A linear axis needs an end plate that fixes its ball screw and stops the carriage. Let x run outwards from the plate's inner face, and z up from the underside of the two side plates.

The side plates are 16 thick, centred at y = +-59, and reach x = 21. Their undersides have holes for 6 mm dowels at x = 5 and M5 threads at x = 13.5. The screw's axis is at z = -12.5. Its bearing, 22 x 11, lies from x = -4 to 7, and an M8 lock nut follows out to x = 16.2. Thrust is up to 1300 N either way.

The carriage's plate has its top at z = -30 and meets a rubber strip, 64 x 6 x 2, on the inner face, centred at z = -31. A sheet cover's lip lies on the outer face at x = 19, with M3 screws at y = +-30, z = 3.5. Quantity: 50 a year.

Thrust has to pass from the bearing into the side plates without relying on screw friction. I mill the plate from 6061, 19 thick, with ears 21 high that lie under the side plates. Two dowels through the ears take the thrust: 1300 / 2 / 28 mm2 = 23 MPa. One stands in a round hole, the other in a slot 8 long across the axis, so their spacing may scatter while both still carry.

The bearing seat is 21.98, a press fit. Outwards the ring bears on a 2 mm shoulder, at 1300 / (pi x 22 x 2) = 9 MPa in shear; inwards a circlip in a 23 mm groove holds it. Behind the lock nut's pocket the plate is too thin for the seat, so a 29 mm boss stands 7 out on the inside. It clears the carriage's plate by 3.

A pocket 84 x 23 and 10 deep takes the lock nut, so that it doesn't stand out of the outer face.

The model, in build123d:

```python
"""Backbone end."""

from collections import namedtuple
from build123d import *

PX = (1, 0, 0)
NX = (-1, 0, 0)
PY = (0, 1, 0)
PZ = (0, 0, 1)
BOTH = (-1, 1)
PITCH = {2.5: 0.45, 3: 0.5, 4: 0.7, 5: 0.8, 6: 1, 8: 1.25, 10: 1.5}
CLEAR = {2.5: 2.9, 3: 3.4, 4: 4.5, 5: 5.5, 6: 6.6, 8: 9, 10: 11}
LEAD_IN = 0.3
DOWEL_D = 6
DOWEL_PRESS = 0.03
DOWEL_SLIP = DOWEL_D + DOWEL_PRESS
DOWEL_SLOT = 8
CHEEK_T = 16
Beam = namedtuple("Beam", "track rail_w rail_h rail_seat guide_l guide_w guide_h guide_holes screw screw_depth")
BACKBONE = Beam(59, 20, 17.5, (9.5, 8.5), 77.5, 44, 30, (36, 32), 5, 6)  # profile rail and block of size 20
END_X, END_T, END_Z, EAR_H = 359, 19, (-34, 8), 21
END_RECESS_D, END_RECESS_DEPTH, END_SLOT = 28, 10, (64, 9, -6)
END_DOWEL_X = 5
END_SCREW_X = 13.5
END_BOSS = (29, 7)
END_POCKET = (84, 23)
CORNER_R = 5  # inside corners that the 3/8 in cutter leaves
LIP_SCREWS = [(-30, 3.5), (30, 3.5)]
SPINDLE_Z = -12.5
THRUST_W, SEAT_D, SHOULDER_D = 11, 21.98, 19  # the bearing, a double-row 30/8, is fixed in a seat N7 by shoulder and circlip
CIRCLIP_GROOVE = (23, 1.1)
THRUST_NUT_X = END_X + END_T - END_RECESS_DEPTH - 2
THRUST_X = THRUST_NUT_X - THRUST_W


def gap(beam):
    """Clear width between the cheeks."""
    return 2 * beam.track - CHEEK_T


def outside(beam):
    """Y of a cheek's outer face."""
    return beam.track + CHEEK_T / 2


def bore(points, way, d, depth):
    with Locations(*[Plane(p, z_dir=way) for p in points]):
        Cylinder(d / 2, depth, align=(Align.CENTER, Align.CENTER, Align.MAX), mode=Mode.SUBTRACT)


def seat(points, way, d, depth):
    """A bore that takes a bearing, a pilot or a shaft."""
    bore(points, way, d, depth)
    with Locations(*[Plane(p, z_dir=way) for p in points]):
        Cone(d / 2, d / 2 + LEAD_IN, LEAD_IN, align=(Align.CENTER, Align.CENTER, Align.MAX), mode=Mode.SUBTRACT)


def tap(points, way, m, depth):
    bore(points, way, m, depth)
    bore(points, way, round(m - PITCH[m], 1), depth + 2 * PITCH[m])


def slot(points, way, along, width, length, depth):
    with BuildSketch(*[Plane(p, x_dir=along, z_dir=way) for p in points]) as sketch:
        SlotOverall(length, width)
    extrude(sketch.sketch, -depth, mode=Mode.SUBTRACT)


def boss(points, way, d, length):
    with Locations(*[Plane(p, z_dir=way) for p in points]):
        Cylinder(d / 2, length, align=(Align.CENTER, Align.CENTER, Align.MIN))


def outline(corners, plane=Plane.XY):
    """A sketch through corners (u, v) or (u, v, radius)."""
    with BuildSketch() as sketch:
        Polygon(*[c[:2] for c in corners], align=None)
        for u, v, *radius in corners:
            if radius:
                fillet(sketch.vertices().sort_by_distance((u, v, 0))[0], radius[0])
    return plane * sketch.sketch


def mirrored(half):
    """The corners of a whole outline, from those of its half at positive u."""
    return half + [(-u, *rest) for u, *rest in reversed(half)]


beam = BACKBONE

(bottom, top), middle, edge = END_Z, gap(beam) / 2 - CORNER_R, outside(beam)
with BuildPart() as plate:
    corners = [(middle, bottom, 2), (middle, -EAR_H, CORNER_R), (edge, -EAR_H), (edge, 0), (middle, 0, CORNER_R), (middle, top)]
    extrude(outline(mirrored(corners), Plane.YZ), END_T, dir=PX)
    with BuildSketch(Plane.YZ.offset(END_T)):
        if beam is BACKBONE:
            with Locations((0, SPINDLE_Z)):
                RectangleRounded(*END_POCKET, 5)
        else:
            with Locations((0, SPINDLE_Z - 2)):
                Circle(END_RECESS_D / 2)
            with Locations((0, END_SLOT[2])):
                SlotOverall(*END_SLOT[:2])
    extrude(amount=-END_RECESS_DEPTH, mode=Mode.SUBTRACT)
    boss([(0, 0, SPINDLE_Z)], NX, *END_BOSS)
    seat([(-END_BOSS[1], 0, SPINDLE_Z)], NX, SEAT_D, END_BOSS[1] + THRUST_NUT_X - END_X)
    bore([(THRUST_X - END_X, 0, SPINDLE_Z)], PX, *CIRCLIP_GROOVE)
    bore([(0, 0, SPINDLE_Z)], NX, SHOULDER_D, END_T)
    bore([(END_SCREW_X, s * beam.track, 0) for s in BOTH], PZ, CLEAR[5], EAR_H)
    bore([(END_DOWEL_X, -beam.track, 0)], PZ, DOWEL_SLIP, EAR_H)
    slot([(END_DOWEL_X, beam.track, 0)], PZ, PY, DOWEL_SLIP, DOWEL_SLOT, EAR_H)
    if beam is BACKBONE:
        tap([(END_T, y, z) for y, z in LIP_SCREWS], PX, 3, 8)

result = plate.part
```
